Two square tubes run along the top of a welded beam. Each tube end must be closed, and must hold a removable 3 mm end plate that anchors a pleated way cover.

- Tube: 63.5 mm square, 4.8 mm wall, its top 12.5 mm below the top of the beam. It is sawn to suit the cap's thickness.
- Under the tube's end, the beam's sloping underside, a 4.76 mm plate, runs up to the ends of the walls. Its highest edge is 74.5 mm below the beam's top and lies within the cap's thickness.
- The closed end must reach the top of the beam and lie flush with the ends of the beam's walls.
- The end plate takes two M5 x 10 screws per tube, 14.5 mm outboard of the tube's middle, 26 and 60 mm below the beam's top.
- The way cover pulls with about 100 N.
- No access from inside.
- 800 pieces a year.

Since nobody can reach a nut inside, the cap itself must carry the thread. S235 plate of 6.35 mm gives an M5 nearly eight turns, ample for a share of 100 N, and it welds to the tube.

The cap is a laser-cut rectangle, 63.5 mm wide like the tube and 74 mm high. It rises 12.5 mm past the tube to the beam's top, so it also closes the gap above the tube's end. Its lower edge stops 2 mm above the tube's underside: that clears the beam's sloping plate by 0.5 mm, and still covers 2.8 mm of the tube's lower wall.

Both M5 holes go right through. They open into the hollow of the tube, so the 10 mm screw, with 7 mm left behind the end plate, can run out freely. The holes are drilled after welding, when the beam's top is there to measure from.

The part in FreeCAD (millimetres):

```python
"""Rail tube cap: x through its thickness, y outboard from the tube's middle, z up from the floor, with the beam's top at 1198."""

import FreeCAD as App
import Part
from FreeCAD import Vector


def both(size, middle=0):
    return (middle - size, middle + size)


T5 = 4.76
T6 = 6.35
TUBE = 63.5
BEAM_FRONT = 600
BEAM_REAR = 1000
BEAM_TOP = 1198
BEAM_Y = (BEAM_FRONT + BEAM_REAR) / 2
PAD = 12.5
TROUGH_Z = BEAM_TOP - PAD - TUBE
END_SCREW_Y, END_SCREW_Z = 178, (1138, 1172)
RIGHT = Vector(1, 0, 0)


def slab(xs, ys, zs):
    """A box between two values on each axis."""
    size = [b - a for a, b in (xs, ys, zs)]
    return Part.makeBox(*size, Vector(xs[0], ys[0], zs[0]))


def tapped(shape, m, points, way, depth):
    return shape.cut([Part.makeCylinder(m / 2, depth, p, way) for p in points])


BEAM_INSIDE = BEAM_Y - BEAM_FRONT - T5

cap = slab(both(T6 / 2), both(TUBE / 2), (TROUGH_Z + 2, BEAM_TOP))
screws = [Vector(-T6 / 2, END_SCREW_Y - BEAM_INSIDE + TUBE / 2, z) for z in END_SCREW_Z]
cap = tapped(cap, 5, screws, RIGHT, T6)

result = cap
Part.show(result)
```
